This plate rides on the load port's docking rails and carries the pod's support. x and y are from the pod's axis, with y towards the tool; z is from the guide blocks' tops.

- Four blocks at x ±75, y -40 and 8, each with M3 threads on 20 × 15. Those at x 75 are aligned by 4 mm pins at x 59.5.
- Two runners, 12 wide, stand on top at x ±75: M5 threads at y -32 and 0, a 6 mm dowel at y -16.
- A nut bracket hangs below: M4 threads at x ±10, y -51. It pushes with 145 N.
- Stop pins at x -47 meet the plate at y -58 and 26.
- Two inductive sensors, 12 wide at x 47, look up at the plate from 1 below: one sees its front end when undocked, the other its rear end when docked.
- The deck is at z 15.5. When docked, a belt pulley of 23.3 diameter stands in the plate's plane at x 0, y -14, its belt running back.
- A cable is tied to the left edge.

A pod may land with 300 N at the axis. 600 a year.

A hard landing loads the rear blocks most: 300 × 40 / 48 = 250 N, or 125 N each. The runners stand right above the blocks, so this force passes straight down and hardly bends the plate.

Screw heads set the thickness instead. The runners' M5 heads must sink 5.5 into the underside, where the blocks seat, and the M3 heads sink 5 from above. At 10 thick, 4.5 to 5 mm stay under these heads.

The plate is a U, open to the rear. Its gap is 64 wide and starts at y -32, so the pulley enters it with 6 to spare in front. The bar across the front, 26 deep, ties the arms together and takes the nut bracket. The left arm's ends, 84 apart, meet the stop pins; the right arm's ends are what the sensors see.

It is milled from aluminium 6061-T6 and anodised, with the dowel and pin holes in the same piece as the block seats. Two 4 mm holes take the cable's ties.

The model, in build123d:

```python
"""Saddle. Rides on the four guide blocks, under the deck. Here z is from the pod's load plane, 55 above the blocks' tops."""

from typing import NamedTuple
from build123d import *

RIGHT = (1, 0, 0)
BACK = (0, 1, 0)
UP = (0, 0, 1)
DOWN = (0, 0, -1)
SIDES = (-1, 1)
CUT = Mode.SUBTRACT
PRESS = 0.02
SADDLE_TIES = [(-87, -22), (-87, -10)]
TIE_HOLE_D = 4
DOCK_RAIL_X = 75
DOCK_BLOCKS_Y = (-40, 8)
SADDLE_FRONT = -58
SADDLE_BACK = 26
SADDLE_BOTTOM = -55
SADDLE_TOP = -45
RUNNER_DOWEL_Y, RUNNER_DOWEL_L = (SADDLE_FRONT + SADDLE_BACK) / 2, 45  # through each runner, from the saddle into the dock plate
NUT_BRACKET_T = 14
RAIL_PIN_D, RAIL_PIN_L, RAIL_PIN_PROUD = 4, 10, 2.5  # one rail of each pair is laid against pins, and so are its blocks
DOWEL_D = 6


def frame_at(origin, z, x=None):
    """A place whose z axis points along z."""
    return Plane(origin, x_dir=x or (BACK if z[0] else RIGHT), z_dir=z).location


def grid(across, along):
    return [(a * across / 2, b * along / 2) for a in SIDES for b in SIDES]


class Guide(NamedTuple):
    """A miniature profile rail and its block, by catalogue sizes."""
    rail_w: float
    rail_h: float
    length: float
    pitch: float
    seat: float
    block_w: float
    block_l: float
    high: float
    taps: list
    tap_depth: float

    @property
    def holes(self):
        count = int(self.length // self.pitch) + 1
        return [(0, (k - (count - 1) / 2) * self.pitch, self.seat) for k in range(count)]


DOCK_GUIDE = Guide(12, 8, 170, 25, 3.5, 27, 34.7, 13, grid(20, 15), 3.5)
HERE = Pos()
DOCK_BLOCK_PINS = [(DOCK_RAIL_X - (DOCK_GUIDE.block_w + RAIL_PIN_D) / 2, y, SADDLE_BOTTOM - RAIL_PIN_PROUD) for y in DOCK_BLOCKS_Y]
RUNNER_DOWELS = [(s * DOCK_RAIL_X, RUNNER_DOWEL_Y) for s in SIDES]
CAP = "ISO4762"
CLEARANCE = {2.5: 2.9, 3: 3.4, 4: 4.5, 5: 5.5, 6: 6.6, 8: 9}
COUNTERBORE = {2.5: 5, 3: 6, 4: 8, 5: 10, 6: 11, 8: 15}


class Screws(NamedTuple):
    """A set of like screws: the way they point, where their heads bear, and the places at which the set stands."""
    name: str
    kind: str
    d: float
    length: float
    way: tuple
    seats: list
    places: list = (HERE,)

    @property
    def copies(self):
        return [f"{self.name}-{k + 1}" for k in range(len(self.seats) * len(self.places))]


SADDLE_SCREWS = Screws("Saddle screw", CAP, 3, 8, DOWN, [(s * DOCK_RAIL_X + u, y + v, SADDLE_BOTTOM + 5) for s in SIDES for y in DOCK_BLOCKS_Y for u, v in DOCK_GUIDE.taps])
RUNNERS = [Pos(s * DOCK_RAIL_X, 0, 0) for s in SIDES]
RUNNER_SCREWS = Screws("Runner screw", CAP, 5, 12, UP, [(0, y, SADDLE_BOTTOM + 5.5) for y in (-32, 0)], RUNNERS)
NUT_BRACKET_SCREWS = Screws("Nut bracket screw", CAP, 4, 12, DOWN, [(s * 10, SADDLE_FRONT + NUT_BRACKET_T / 2, SADDLE_TOP - 4.5) for s in SIDES])


def outline(*corners):
    """A sketch through corners (u, v) or (u, v, radius)."""
    with BuildSketch(mode=Mode.PRIVATE) as sketch:
        Polygon(*[corner[:2] for corner in corners], align=None)
        for u, v, radius in (corner for corner in corners if len(corner) == 3 and corner[2]):
            fillet(sketch.vertices().sort_by_distance((u, v, 0))[0], radius)
    return sketch.sketch


def mirrored(*corners):
    """An outline that is symmetric about u = 0, from its right half."""
    return outline(*corners, *[(-u, *rest) for u, *rest in reversed(corners)])


def prism(sketch, axis, start, end, mode=Mode.ADD):
    """Extrudes a sketch along x (drawn in y, z), y (x, z) or z (x, y)."""
    plane, way = {"x": (Plane.YZ.offset(start), RIGHT), "y": (Plane.XZ.offset(-start), BACK), "z": (Plane.XY.offset(start), UP)}[axis]
    extrude(plane * sketch, end - start, dir=way, mode=mode)


def rounds(starts, way, d, length, mode=Mode.ADD):
    add([Solid.make_cylinder(d / 2, length, Plane(start, z_dir=way)) for start in starts], mode=mode)


def holes(starts, way, d, depth):
    rounds(starts, way, d, depth, CUT)


def seats_of(screws, places=None):
    return [place * frame_at(seat, tuple(-v for v in screws.way)) for place in places or screws.places for seat in screws.seats]


def clear(screws, sink=0, places=None):
    """Clearance holes for a set of screws, counterbored from sink above the heads' seats."""
    seats = seats_of(screws, places)
    add([Solid.make_cylinder(CLEARANCE[screws.d] / 2, screws.length, Plane(seat).offset(-screws.length)) for seat in seats], mode=CUT)
    if sink:
        add([Solid.make_cylinder(COUNTERBORE[screws.d] / 2, sink, Plane(seat)) for seat in seats], mode=CUT)


half = DOCK_RAIL_X + 16
with BuildPart() as piece:
    prism(mirrored((half, SADDLE_FRONT, 3), (half, SADDLE_BACK, 3), (32, SADDLE_BACK, 3), (32, SADDLE_FRONT + 26, 8)), "z", SADDLE_BOTTOM, SADDLE_TOP)
    for screws in (SADDLE_SCREWS, RUNNER_SCREWS, NUT_BRACKET_SCREWS):
        clear(screws, 6)
    holes([(x, y, SADDLE_BOTTOM) for x, y in RUNNER_DOWELS], UP, DOWEL_D, RUNNER_DOWEL_L)
    holes(DOCK_BLOCK_PINS, UP, RAIL_PIN_D - PRESS, 2 * RAIL_PIN_L)
    holes([(x, y, SADDLE_BOTTOM) for x, y in SADDLE_TIES], UP, TIE_HOLE_D, SADDLE_TOP - SADDLE_BOTTOM)  # two ties hold the dock's cable to its edge

result = piece.part
```
